We need the housing that holds the loudspeaker on the back of a desk robot and forms most of its sealed box. Take the centre of the speaker's sound face as datum, sound going rearwards.

The speaker has a 40 mm square frame, 1.5 mm thick, with holes on a 32 mm square. A foam ring, 38 mm outside, 32 mm inside and 2 mm thick, seals its face and should be squeezed to 1.4 mm. Four 2 mm screws pass from the rear through those holes into the torso. A separate base closes the box between 8.8 and 12.2 mm ahead of the datum; its four towers back the speaker's frame round the holes. The torso's curved back lies 12.8 mm ahead at the centre and about 1.2 mm further 25 mm out to either side. A grille plate, 42 × 37.5 × 1.3 mm, goes on last and must hide the screws.

Stay within 30 mm of the axis sideways, up and down, clear of arms, head and legs. Dry indoor use. Yearly need: 100,000.

A deep, open box with one good outer face is a simple ABS moulding, drawn straight off the torso side. It is about 51 mm wide and 52 mm high with 1.5 mm walls, and its open rim is cut to the torso's curve.

Four posts round the screw holes end exactly at the speaker's face, while the wall behind the foam stands 1.4 mm away. Tightening the screws therefore squeezes the foam by the right amount and no more. Four ribs centre the speaker's frame with about 0.15 mm to spare on each side.

The sound leaves by a 32 mm hole. The screw heads sit in wells on 1 mm of plastic, below the floor of a 0.6 mm recess for the grille plate. The plate reaches 18.75 mm from the axis at its short side and so covers wells centred at 16 mm. Through holes 14.5 mm from the axis both ways would still bare up to 0.5 mm of each screw's head, so the plate's designer is asked to make those four blind, 0.4 mm deep like the ones along its border. The nearest through holes then clear the heads by 0.35 mm, and no sound is lost, as the four lie outside the sound hole. The model below holds only the plate's recess, not the plate.

Low raised panels on both flanks are styling.

The model, in FreeCAD:

```python
"""Backpack. The centre of the speaker's sound face lies at x = 0, y = 40.8, z = 89.7; y runs rearwards and z up."""

import math

import FreeCAD as App
import Part
from FreeCAD import Vector

WIDTH = 112
WALL, RIB = 1.5, 1.1
DRAFT = 0.6  # degrees, on bosses and flat sides; the speaker's ribs have 1
CLEAR = {2: 2.3, 1.7: 2.0}
WELL = {2: 4.5, 1.7: 3.8}
WEB = 1.2  # a screw's clearance hole is cut 1 longer than this; the plastic under the head is PACK_WEB
TORSO_ROWS = [(52, 34.2, -35.4, 28.6, 1.5), (70, 33.9, -35.1, 28.3, 1.5), (82, 33.7, -34.6, 28.1, 1.7), (92, 33.5, -33.8, 27.9, 2.2),
              (100, 33.35, -32.5, 27.75, 3), (107, 33.2, -30.7, 27.6, 4.6), (112, 33.1, -28.3, 27.5, 7), (116, 32.9, -25.1, 27.3, 10.5),
              (118.2, 32.2, -22.4, 26.9, 13), (119.5, 30, -20, 25.7, 14), (120.3, 24.5, -17, 22, 10), (120.7, 17, -14.3, 16.5, 7)]
SIDE_BOW = 0.03
BACK_BOW = 1.2
PACK_HALF, PACK_Z, PACK_HEIGHT, PACK_FRONT, PACK_BACK, PACK_CORNER, PACK_EDGE = 25.1, 89.7, 51.8, 25, 44.3, 5.5, 2.2
PACK_SIDE, PACK_SIDE_RISE = [(40.2, 21.6), (40.2, 10.5), (38, 7.3)], 0.6  # corners of the raised side panel: y, height from the middle
COVER_SIZE = (42, 37.5, 2.5)
COVER_SINK = 0.6
SPEAKER_FRAME = 40
SPEAKER_HOLES = 32
SPEAKER_Y = 40.8
SOUND_D = 32
PACK_WEB = 1
FOAM_SET = 1.4
BIG = 300
SIDES = (1, -1)
SLOPE = math.tan(math.radians(DRAFT))
SPEAKER_SCREWS = [(s * SPEAKER_HOLES / 2, PACK_Z + t * SPEAKER_HOLES / 2) for s in SIDES for t in SIDES]


def post(tip, root, d, draft=DRAFT):
    """A round boss or core pin, d across at its tip and wider toward its root."""
    way = root - tip
    if not draft:
        return Part.makeCylinder(d / 2, way.Length, tip, way)
    return Part.makeCone(d / 2, d / 2 + way.Length * math.tan(math.radians(draft)), way.Length, tip, way)


def rib(tip, root, xs, zs, draft=DRAFT):
    """A rib or pocket along y; xs and zs are its spans at the tip."""
    more = abs(root - tip) * math.tan(math.radians(draft))
    (y1, m1), (y2, m2) = sorted([(tip, 0), (root, more)])
    (a, b), (c, d) = sorted(xs), sorted(zs)
    return Part.makeWedge(a - m1, y1, c - m1, c - m2, a - m2, b + m1, y2, d + m1, d + m2, b + m2)


def about(middle, size):
    return middle - size / 2, middle + size / 2


def screw_well(seat, mouth, size, through=WEB + 1):
    """The room for a screw's head, from its seat out to the mouth, and the clearance hole under it."""
    way = (seat - mouth).normalize()
    return post(seat, mouth, WELL[size]).fuse(post(seat + way * through, seat, CLEAR[size], 0))


def running(steps):
    """The running totals of the steps, from 0."""
    run = [0]
    for step in steps:
        run.append(run[-1] + step)
    return run


def last(run, s):
    """The index of the last total that is not above s."""
    return sum(r <= s for r in run) - 1


def eased(rows, count):
    """Rows at even steps, on curves that pass through the given ones and never overshoot them."""
    steps = [math.hypot(b[0] - a[0], max(abs(v - u) for u, v in zip(a[1:4], b[1:4]))) for a, b in zip(rows, rows[1:])]
    rates = [[(v - u) / h for u, v in zip(a, b)] for a, b, h in zip(rows, rows[1:], steps)]
    slopes = [rates[0], *([2 * p * q / (p + q) if p * q > 0 else 0 for p, q in zip(a, b)] for a, b in zip(rates, rates[1:])), rates[-1]]
    run, out = running(steps), []
    for i in range(count):
        s = run[-1] * i / (count - 1)
        k = min(last(run, s), len(steps) - 1)
        h, t = steps[k], (s - run[k]) / steps[k]
        out.append([(1 + 2 * t) * (1 - t) ** 2 * a + t * (1 - t) ** 2 * h * p + t * t * (3 - 2 * t) * b + t * t * (t - 1) * h * q
                    for a, b, p, q in zip(rows[k], rows[k + 1], slopes[k], slopes[k + 1])])
    return out


def quarter(a, b, full_a, full_b, count):
    """Evenly spaced points from (a, 0) to (0, b). Fullness 2 is an ellipse, 8 nearly square."""
    fine = [(a * math.cos(t) ** (2 / full_a), b * math.sin(t) ** (2 / full_b)) for t in (k * math.pi / 600 for k in range(300))] + [(0, b)]
    run = running(map(math.dist, fine, fine[1:]))
    points = []
    for k in range(count):
        s = run[-1] * k / count
        i = last(run, s)
        points.append(tuple(p + (q - p) * (s - run[i]) / (run[i + 1] - run[i]) for p, q in zip(fine[i], fine[i + 1])))
    return points + [(0, b)]


def oval(quarters, count, start=0):
    """A closed outline from four quarters, anticlockwise, count points in each."""
    q = [quarter(*sizes, count) for sizes in quarters]
    points = [*q[0][:-1], *((-u, v) for u, v in q[1][:0:-1]), *((-u, -v) for u, v in q[2][:-1]), *((u, -v) for u, v in q[3][:0:-1])]
    return points[start:] + points[:start]


def ring(points):
    curve = Part.BSplineCurve()
    curve.interpolate(Points=points, PeriodicFlag=True, Parameters=[float(k) for k in range(len(points) + 1)])
    return Part.Wire([curve.toShape()])


def lofted(loops, grow=0.0):
    """A smooth solid through level loops of points, larger all round by grow."""
    if grow:
        moved = []
        for k, loop in enumerate(loops):
            below, above = loops[max(k - 1, 0)], loops[min(k + 1, len(loops) - 1)]
            moved.append([p + (loop[(i + 1) % len(loop)] - loop[i - 1]).cross(above[i] - below[i]).normalize() * grow for i, p in enumerate(loop)])
        moved[0] = [Vector(p.x, p.y, loops[0][0].z - grow) for p in moved[0]]
        moved[-1] = [Vector(p.x, p.y, loops[-1][0].z + grow) for p in moved[-1]]
        loops = moved
    return Part.makeLoft([ring(loop) for loop in loops], True, False, False, 8)


def torso_loop(z, half, front, back, bow):
    """A level outline of the torso, which starts at the middle of the front."""
    return [Vector(half * u * (1 - SIDE_BOW * v * v), front + (back - front) * (1 + v) / 2 + u * u * (bow * (1 - v) ** 2 - BACK_BOW * (1 + v) ** 2) / 4, z)
            for u, v in oval([(1, 1, 8, 8)] * 4, 12, 36)]


def torso_body(grow=0.0):
    return lofted([torso_loop(*row) for row in eased(TORSO_ROWS, 30)], grow)


def pack_body(grow=0.0):
    back, lean = PACK_BACK + grow, (PACK_BACK - PACK_FRONT) * SLOPE
    body = rib(back, PACK_FRONT - 3, about(0, 2 * (PACK_HALF + grow - lean)), about(PACK_Z, PACK_HEIGHT + 2 * (grow - lean)))
    body = body.makeFillet(PACK_CORNER + grow, [e for e in body.Edges if abs(e.CenterOfMass.x) < 0.01 and e.CenterOfMass.y > back - 0.01])
    return body.makeFillet(PACK_EDGE + grow, [e for e in body.Edges if abs(e.CenterOfMass.x) > 1 and e.CenterOfMass.y > PACK_FRONT])


inside, seat = SPEAKER_Y + FOAM_SET, SPEAKER_Y + PACK_WEB

outline = [(PACK_FRONT, PACK_Z - PACK_SIDE[0][1] - 0.2), *((y, PACK_Z - z) for y, z in PACK_SIDE), *((y, PACK_Z + z) for y, z in PACK_SIDE[::-1]),
           (PACK_FRONT, PACK_Z + PACK_SIDE[0][1] + 0.2)]
corners = [Vector(-WIDTH / 2, y, z) for y, z in outline]
sides = Part.Face(Part.makePolygon(corners + corners[:1])).extrude(Vector(WIDTH, 0, 0))
sides = sides.makeFillet(2.2, [e for e in sides.Edges if e.Length > WIDTH - 1 and e.CenterOfMass.y > PACK_FRONT + 1])
sides = sides.common(pack_body(PACK_SIDE_RISE))

room = pack_body(-WALL).common(Part.makeBox(2 * BIG, inside, 2 * BIG, Vector(-BIG, 0, -BIG)))
room = room.cut([post(Vector(x, SPEAKER_Y, z), Vector(x, PACK_BACK, z), WELL[2] + 2) for x, z in SPEAKER_SCREWS])
for s in SIDES:  # ribs that centre the speaker's frame
    reach = (s * (SPEAKER_FRAME / 2 + 0.2), s * PACK_HEIGHT)
    room = room.cut([rib(SPEAKER_Y - 3, PACK_BACK, reach, about(PACK_Z, RIB), 1),
                     rib(SPEAKER_Y - 3, PACK_BACK, about(0, RIB), [PACK_Z + r for r in reach], 1)])

pack = pack_body().fuse(sides).removeSplitter()
pack = pack.cut(room)
pack = pack.cut(torso_body(0.1))

width, height = COVER_SIZE[0] + 0.2, COVER_SIZE[1] + 0.2
cover = Part.makeBox(width, COVER_SINK, height, Vector(-width / 2, PACK_BACK - COVER_SINK, PACK_Z - height / 2))
cover = cover.makeFillet(COVER_SIZE[2] + 0.1, [e for e in cover.Edges if e.Length < 1])
pack = pack.cut(cover)
pack = pack.cut(post(Vector(0, SPEAKER_Y, PACK_Z), Vector(0, PACK_BACK, PACK_Z), SOUND_D, 0))
pack = pack.cut([screw_well(Vector(x, seat, z), Vector(x, PACK_BACK, z), 2) for x, z in SPEAKER_SCREWS])

result = pack.removeSplitter()
Part.show(result)
```
